Job: the side rail of a dining table's frame. It carries the sliding top between two legs. Worst load: 1,000 N anywhere along it.

Datum: middle of the lower edge, inner face.
- Legs seat on its ends at x = ±510.
- Corner brackets: 3 mm lips, 8.5 mm deep, hook into it from x = ±462.5 to ±465.5 and pull outward. The bend beside each lip has a 3 mm inside radius on the outward side. Screws, 4.2 mm, at x = ±481, heights 18, 46 and 74.
- Ball slides: 4 mm screws at x = ±59, ±155 and ±283, height 68.
- Rope pulleys, front rail only: screws at x = ±404.5 and ±449.5, height 30; between them a rivet head 7.6 mm across and 2 mm high.
- Cross bearers, 18 mm thick, end on it at x = ±184, flush below, each on two 8 x 30 mm dowels 32 mm apart.
- A panel lies 93 mm above the datum.

White, indoors, 20,000 a year.

Taken as a beam on its two ends, an 18 x 92 mm section sees 1,000 × 1,020 / 4 / 25,400 mm³ = 10 MPa, which 18 mm MDF carries. The height of 92 mm stays 1 mm under the panel.

The lips need a kerf across the full height: 4 mm wide and 9 mm deep, half the board. Its outer wall takes the pull, and a 2.5 mm chamfer there clears the bracket's bend.

Every hole is drilled from the inner face in one clamping. Screw pilots are 3 mm and stop 2.5 mm short of the white face. Dowel holes are 8 mm and 12 mm deep, which leaves at least 18 mm of dowel for the bearer. The same drill makes the recess for the pulley's rivet head.

The pattern is symmetric and includes the pulley holes on every piece. One rail thus serves front and back, and the rear one simply keeps its pulley holes unused.

CAD program (FreeCAD, mm):

```python
"""Long apron."""

import FreeCAD as App
import Part
from FreeCAD import Vector

LENGTH = 1200
HEIGHT = 750
BOARD = 18
GLIDE_PAD = (150, 10, 2)
GLIDE_T = 2
HALF_Z = GLIDE_T + HEIGHT - BOARD  # underside of the table top
APRON_H, APRON_INSET, APRON_END = 92, 55, 90  # outer face and ends, in from the edge of the top
APRON_Z = HALF_Z - BOARD - GLIDE_PAD[2] - APRON_H
INNER_X = LENGTH / 2 - APRON_INSET - BOARD
LONG_APRON_L = LENGTH - 2 * APRON_END
BEARER_X = 184
DOWEL_D = 8
DOWEL_PITCH = 32
DOWEL_FACE = 12
CORNER_T = 3
CORNER_SCREW = 46
CORNER_WING = 63
WING_ROWS = [-28, 0, 28]
KERF_W, KERF_D, KERF_EASE = 4, 9, 2.5  # takes the bracket's lip
PILOT = 3
PILOT_DEPTH = 15.5
SLIDE_X = 320
SLIDE_Z = 690
OUTER_HOLES = [37, 165, 261]
PULLEY_X = 427
PULLEY_Z = 652
BASE_PITCH = 45
SIDES = (-1, 1)


def wing_holes(inner):
    return [(side * (inner - CORNER_SCREW), APRON_H / 2 + row) for side in SIDES for row in WING_ROWS]


DOWEL_Y = [side * DOWEL_PITCH / 2 for side in SIDES]
DOWEL_HOLES = [(side * BEARER_X + y, BOARD / 2) for side in SIDES for y in DOWEL_Y]
SLIDE_HOLES = [(side * (SLIDE_X - back), SLIDE_Z - APRON_Z) for side in SIDES for back in OUTER_HOLES]
PULLEYS = [(side * PULLEY_X, PULLEY_Z - APRON_Z) for side in SIDES]
BASE_HOLES = [(side * BASE_PITCH / 2, 0) for side in SIDES]
PULLEY_HOLES = [(x + along, y) for x, y in PULLEYS for along, _ in BASE_HOLES]


def drills(points, diameter, depth):
    return [Part.makeCylinder(diameter / 2, depth, Vector(x, y, -depth)) for x, y in points]


def apron(length, inner):
    """Inner face up, lower edge on y = 0. The kerf's outer edge is chamfered to clear the bracket's bend."""
    wall = inner - CORNER_WING + CORNER_T / 2
    kerf = [(wall + KERF_EASE, 0), (wall - KERF_W, 0), (wall - KERF_W, -KERF_D), (wall, -KERF_D), (wall, -KERF_EASE)]
    outline = Part.makePolygon([Vector(x, 0, z) for x, z in kerf + kerf[:1]])
    groove = Part.Face(outline).extrude(Vector(0, APRON_H, 0))
    board = Part.makeBox(length, APRON_H, BOARD, Vector(-length / 2, 0, -BOARD))
    grooves = [groove, groove.mirror(Vector(0, 0, 0), Vector(1, 0, 0))]
    return board.cut(grooves + drills(wing_holes(inner), PILOT, PILOT_DEPTH))


result = apron(LONG_APRON_L, INNER_X).cut(
    drills(SLIDE_HOLES + PULLEY_HOLES, PILOT, PILOT_DEPTH)
    + drills(DOWEL_HOLES + PULLEYS, DOWEL_D, DOWEL_FACE)
)
Part.show(result)
```
